At the motor end of a linear axis, this cap holds the screw's fixed bearing against 650 N either way, and 1,500 are made a year. From the motor face (y 0) and the mounting face (z 0), the screw's axis lies at z 28.5, the bearing (26 mm outside, 12 mm wide, seals up to 21.8 mm) starts at y 4, an M28 × 1 ring 4.8 mm long clamps it from behind with 6 N m, and the body begins at y 21 with M4 threads at (±23.5, 21.5) and (±29, 5) and 3 mm dowels at (±11, 4.5) standing 4 mm out. Motor kits need a 38 mm centring 2.5 mm deep and four M5 on 29 × 36 mm; a 36.5 × 0.1 mm cover strip ends 7.5 mm inside the cap at z 44.2 under a 35 × 6 × 1 mm clamping plate, two buffers with 2.6 mm stems sit at (±9, 47.8), and the bearing must be centred at assembly by up to 0.15 mm.

Bearing seat, centring and threads all need machining, so the cap is milled from 6061-T6 flat bar and anodised. The bearing goes in from the body side against a lip 1.5 mm thick. The lip's 23.6 mm bore clears the seals.

The ring's 6 N m clamps with about 6 / (0.2 × 0.028) = 1,070 N. With 650 N of thrust on top, the lip bends at no more than about 67 MPa.

The dowel holes are 3.3 mm, which gives the 0.15 mm of shift each way. They are blind and the body closes them, so resin goes in before the cap is put onto its waxed dowels, and sets once the bearing is centred. The underside stays 0.4 mm above the mounting face, so the cap can move and never props up the body.

A slot 1.3 mm high and 9.5 mm deep takes the strip with spare length, and two M4 set screws from the crown press on its plate. The M5 motor threads are blind and end short of that slot.

The model, in CadQuery:

```python
"""Drive cap. Carries the fixed bearing behind a lip, and the motor kit on its face."""

import math
import cadquery as cq

SCREW_Z = 28.5
PITCH = {3: 0.5, 4: 0.7, 5: 0.8, 6: 1, 8: 1.25}
CLEARANCE = {3: 3.4, 4: 4.5}
DRILL_POINT = 118
LEAD_IN, THREAD_MOUTH = 0.3, 0.2
CAP_W, CAP_H, CAP_SIDE_H, CROWN_R, CAP_CORNER_R = 69, 50.5, 46.5, 40, 0.5
DRIVE_CAP_T = 21
CAP_RELIEF = 0.4  # the cap stays clear of the mounting face
CAP_SCREWS = [(side * x, z) for x, z in ((23.5, 21.5), (29, 5)) for side in (-1, 1)]
CAP_SINK_D, CAP_SINK_DEPTH = 7.5, 6.5
CAP_DOWELS, CAP_DOWEL_PLAY = [(-11, 4.5), (11, 4.5)], 0.3  # the screw centres the cap within this play, then the resin in it sets
DOWEL_D = 3
DOWEL_DEPTH = 4.5
SPIGOT_D, SPIGOT_DEPTH = 38, 2.5  # 38 H7, centres the motor kit
MOTOR_HOLES = [(x, SCREW_Z + z) for x in (-14.5, 14.5) for z in (-18, 18)]  # M5 on 29 x 36, for the motor kit
MOTOR_THREAD = 8.5
LIP_D, LIP_T, LIP_CHAMFER = 23.6, 1.5, 0.5  # the fixed bearing's abutment toward the motor
RING_D, RING_PITCH, RING_TAP_DEPTH, RING_PILOT_DEPTH = 28, 1, 5.5, 7.1
STRIP_SLOT_W, STRIP_SLOT_H = 48, 1.3
STRIP_SLOT_DEPTH, STRIP_SLOT_R = 9.5, 12.5
CLAMP_SCREW_X, CLAMP_SCREW_IN = 14, 5
CLAMP_THREAD = 6.5
BUFFER_X, BUFFER_Z = 9, 47.8
BUFFER_HOLE_D, BUFFER_HOLE_DEPTH = 2.5, 5.5
STRIP_Z = 44.2
FIXED_D = 26
FIXED_Y = SPIGOT_DEPTH + LIP_T


def facing_motor(y):
    """The plane across the axis at y that looks toward the motor; its sketch axes are x and z."""
    return cq.Workplane("XZ", origin=(0, y, 0))


def facing_far(y):
    """The plane across the axis at y that looks toward the far end; its sketch axes are -x and z."""
    return cq.Workplane(cq.Plane(origin=(0, y, 0), xDir=(-1, 0, 0), normal=(0, 1, 0)))


def placed(tool, plane, points):
    """Copies of the tool at points on the plane."""
    return plane.pushPoints(points).eachpoint(lambda loc: tool.val().moved(loc), True)


def turned(*corners):
    """The solid that corners (radius, z) sweep about the z axis."""
    return cq.Workplane("XZ").polyline(corners).close().revolve(360, (0, 0, 0), (0, 1, 0))


def point_of(d):
    return d / 2 / math.tan(math.radians(DRILL_POINT / 2))


def pilot_depth(size, thread):
    """How deep a blind hole is drilled for a thread of that length."""
    return round(thread + 1.5 * PITCH[size] + 0.15, 1)


def drilled(d, depth, lead_in=0):
    """A blind hole below z = 0 that ends in the drill's point."""
    mouth = [(d / 2 + lead_in, 0), (d / 2, -lead_in)] if lead_in else [(d / 2, 0)]
    return turned((0, 0), *mouth, (d / 2, -depth), (0, -depth - point_of(d)))


def bored(d, depth, lead_in=LEAD_IN):
    """A flat-bottomed bore below z = 0, with its lead-in."""
    return turned((0, 0), (d / 2 + lead_in, 0), (d / 2, -lead_in), (d / 2, -depth), (0, -depth))


def tapped(size, thread, lead_in=0):
    """A blind metric thread below z = 0."""
    core, depth = size - PITCH[size], pilot_depth(size, thread)
    mouth = [(size / 2 + lead_in, 0), (size / 2, -lead_in)] if lead_in else [(size / 2, 0)]
    return turned((0, 0), *mouth, (size / 2, -thread), (core / 2, -thread), (core / 2, -depth), (0, -depth - point_of(core)))


CROWN_RUN = math.sqrt(CROWN_R**2 - (CROWN_R - CAP_H + CAP_SIDE_H) ** 2)
SLOT_SWEEP = STRIP_SLOT_W / 2 - math.sqrt(STRIP_SLOT_R**2 - (STRIP_SLOT_R - STRIP_SLOT_DEPTH) ** 2)


def cap_outline():
    side, flat = CAP_W / 2, CAP_W / 2 - CROWN_RUN
    half_angle = math.asin(CROWN_RUN / CROWN_R) / 2
    mid_x = flat + CROWN_R * math.sin(half_angle)
    mid_z = CAP_H - CROWN_R + CROWN_R * math.cos(half_angle)
    return (
        facing_motor(0)
        .moveTo(-side, CAP_SIDE_H)
        .lineTo(-side, CAP_RELIEF)
        .lineTo(side, CAP_RELIEF)
        .lineTo(side, CAP_SIDE_H)
        .threePointArc((mid_x, mid_z), (flat, CAP_H))
        .lineTo(-flat, CAP_H)
        .threePointArc((-mid_x, mid_z), (-side, CAP_SIDE_H))
        .close()
    )


def cap_blank(thickness):
    """The cap before its motor centring, motor threads and bearing seat are cut. The outer face lies at y = 0, the face on the body at y = thickness."""
    sink, clamp_hole = bored(CAP_SINK_D, CAP_SINK_DEPTH), tapped(4, CLAMP_THREAD, THREAD_MOUTH)
    buffer_hole, dowel = drilled(BUFFER_HOLE_D, BUFFER_HOLE_DEPTH, LEAD_IN), drilled(DOWEL_D + CAP_DOWEL_PLAY, DOWEL_DEPTH, LEAD_IN)
    screw_holes = facing_motor(0).pushPoints(CAP_SCREWS).circle(CLEARANCE[4] / 2).extrude(-thickness)
    strip_slot = (  # slot for the strip and its clamp
        cq.Workplane("XY", origin=(0, thickness - STRIP_SLOT_DEPTH + STRIP_SLOT_R, STRIP_Z))
        .slot2D(2 * SLOT_SWEEP + 2 * STRIP_SLOT_R, 2 * STRIP_SLOT_R)
        .extrude(STRIP_SLOT_H)
    )
    clamp_points = [(x, thickness - CLAMP_SCREW_IN) for x in (-CLAMP_SCREW_X, CLAMP_SCREW_X)]
    return (
        cap_outline()
        .extrude(-thickness)
        .edges("|Y and (>X or <X)")
        .fillet(CAP_CORNER_R)
        .faces("|Y")
        .edges()
        .chamfer(LEAD_IN)
        .cut(placed(sink, facing_motor(0), CAP_SCREWS))
        .cut(screw_holes)
        .cut(placed(buffer_hole, facing_far(thickness), [(-BUFFER_X, BUFFER_Z), (BUFFER_X, BUFFER_Z)]))
        .cut(placed(dowel, facing_far(thickness), CAP_DOWELS))
        .cut(strip_slot)
        .cut(placed(clamp_hole, cq.Workplane("XY", origin=(0, 0, CAP_H)), clamp_points))
    )


blank, motor_hole = cap_blank(DRIVE_CAP_T), tapped(5, MOTOR_THREAD, THREAD_MOUTH)
spigot = bored(SPIGOT_D, SPIGOT_DEPTH)
core, seat = (RING_D - RING_PITCH) / 2, FIXED_Y - DRIVE_CAP_T
housing = turned((0, 0), (RING_D / 2, 0), (RING_D / 2, -RING_TAP_DEPTH), (core, -RING_TAP_DEPTH), (core, -RING_PILOT_DEPTH),
                 (FIXED_D / 2 + LEAD_IN, -RING_PILOT_DEPTH), (FIXED_D / 2, -RING_PILOT_DEPTH - LEAD_IN), (FIXED_D / 2, seat), (LIP_D / 2, seat),
                 (LIP_D / 2, seat - LIP_T + LIP_CHAMFER), (LIP_D / 2 + LIP_CHAMFER, seat - LIP_T), (0, seat - LIP_T))

result = (
    blank
    .cut(placed(spigot, facing_motor(0), [(0, SCREW_Z)]))
    .cut(placed(motor_hole, facing_motor(0), MOTOR_HOLES))
    .cut(placed(housing, facing_far(DRIVE_CAP_T), [(0, SCREW_Z)]))
)
```
